- Closes a lithium cell's can and carries both poles, the gas vent and the fill port.
- Datum: centre of the can's rim. The mouth is 171.7 x 70.0 mm with 2.2 mm corners; the walls are 0.8 mm. The seam must stay gas-tight.
- Room: 1.5 mm above the rim, where the films start. An insulator starts 1.5 mm below it, with a 13 mm hole round the fill port.
- Poles: 16 mm across, 61.5 mm either side of centre, each in a moulded plastic collar at least 1 mm thick. A seal ring, 23 to 28 mm across, presses on the underside.
- Each pole takes 1,000 N of push or pull, and 6 N m.
- Vent: a round-ended disc, 38 x 26 mm with a 0.5 mm rim, at the centre, long side across the depth. Its 26.8 x 14.8 mm flap opens upward at up to 0.8 MPa.
- Fill port: 28 mm from centre, for a 4.4 mm rubber plug with a 6 x 0.8 mm head, under a welded 13 x 0.6 mm cap. Films cover the top.
- 1,000,000 a year.

The 1,000 N on a pole sets the thickness. At 3.0 mm I estimate first yield at 1,100 to 1,300 N, still to be tested. Strength goes with thickness squared, so 2.5 mm would give only 760 to 900 N.

The lid is stamped from 3003, the seats and spigot coined before piercing. The spigot enters 1.5 mm with 0.05 mm of play, holds the can's walls out and backs the laser-welded seam. A 0.4 mm chamfer leads it in.

Each 18 mm pole hole has four notches that key the collar. At 6 N m each carries 6,000 / (4 x 9.75) = 154 N. They end 1 mm inside the seal's bore, so the seal meets unbroken metal.

The disc's seat is in the underside, so gas pushes the disc onto a ledge round the 33 x 21 mm window.

The fill port is pushed down 1.5 mm as a well. Neither the plug's head nor the cap stands above the top face, yet the 3.6 mm hole stays 3 mm long to grip the plug.

CAD program (OpenSCAD, mm):

```openscad
// Lid. z = 0 is its underside; the can's rim, the datum, is at z = SPIGOT_H.

$fn = 96;

WIDTH = 174.2;
DEPTH = 71.9;
POLE_X = 61.5;
CORNER_R = 3;
WRAP_T = 0.15;
WALL = 0.8;
LID_T = 3;  // stays elastic under 1000 N on a pole
LID_INSET = 0.1;
SPIGOT_H = 1.5;  // plugs the mouth, holds the walls out and backs the seam
SPIGOT_PLAY = 0.05;
SPIGOT_LEAD = 0.4;
CAN_W = WIDTH - 6 * WRAP_T;  // three plies of wrap on each narrow face
CAN_D = DEPTH - 2 * WRAP_T;
POLES = [[-POLE_X, 0], [POLE_X, 0]];
POLE_HOLE = 18;
KEY_D = 3;  // notches round the hole key each collar to the lid
KEY_RING = [POLE_HOLE / 2, 4, 45];  // radius, count, start angle
SEAT_PLAY = 0.05;  // burst disc and fill cap lie flush in coined seats, for butt seams
FILL_X = -28;  // fill hole in a sunk well
FILL_D = 3.6;
WELL_D = 8;
WELL_H = 1.5;
CAP_D = 13;
CAP_T = 0.6;
VENT_W = 21;
VENT_L = 33;
DISC_T = 0.5;
DISC_LAP = 2.5;

eps = 0.01;

module can_outline(inset) {
    offset(r = CORNER_R - inset)
        square([CAN_W - 2 * CORNER_R, CAN_D - 2 * CORNER_R], center = true);
}

module vent_oval(grow = 0) {
    hull()
        for (s = [-1, 1])
            translate([0, s * (VENT_L - VENT_W) / 2])
                circle(VENT_W / 2 + grow);
}

module pole_hole() {
    circle(POLE_HOLE / 2);
    for (i = [0 : KEY_RING[1] - 1])
        rotate(KEY_RING[2] + i * 360 / KEY_RING[1])
            translate([KEY_RING[0], 0])
                circle(KEY_D / 2);
}

// Plug with a lead-in chamfer round its lower edge
module spigot() {
    r = CORNER_R - WALL - SPIGOT_PLAY;
    hull()
        for (x = [-1, 1], y = [-1, 1])
            translate([x * (CAN_W / 2 - CORNER_R), y * (CAN_D / 2 - CORNER_R), 0]) {
                cylinder(h = SPIGOT_LEAD, r1 = r - SPIGOT_LEAD, r2 = r);
                translate([0, 0, SPIGOT_LEAD])
                    cylinder(h = SPIGOT_H - SPIGOT_LEAD + eps, r = r);
            }
}

// Cone of the well, with its wide end at height z
module well(z) {
    translate([FILL_X, 0, z - WELL_H])
        cylinder(h = WELL_H + eps, r1 = WELL_D / 2, r2 = WELL_D / 2 + WELL_H + eps);
}

// The lid as coined, before it is pierced.
module lid_plate() {
    difference() {
        union() {
            spigot();
            translate([0, 0, SPIGOT_H])
                linear_extrude(LID_T - SPIGOT_H)
                    can_outline(LID_INSET);
            well(0);
        }
        translate([0, 0, -eps])
            linear_extrude(DISC_T + eps)
                vent_oval(DISC_LAP + SEAT_PLAY);
        well(LID_T);
        translate([FILL_X, 0, LID_T - CAP_T])
            cylinder(h = CAP_T + eps, r = CAP_D / 2 + SEAT_PLAY);
    }
}

module lid() {
    difference() {
        lid_plate();
        translate([0, 0, -eps])
            linear_extrude(LID_T + 2 * eps) {
                vent_oval();
                for (p = POLES)
                    translate(p)
                        pole_hole();
            }
        translate([FILL_X, 0, -WELL_H - eps])
            cylinder(h = WELL_H + LID_T + 2 * eps, r = FILL_D / 2);
    }
}

lid();
```
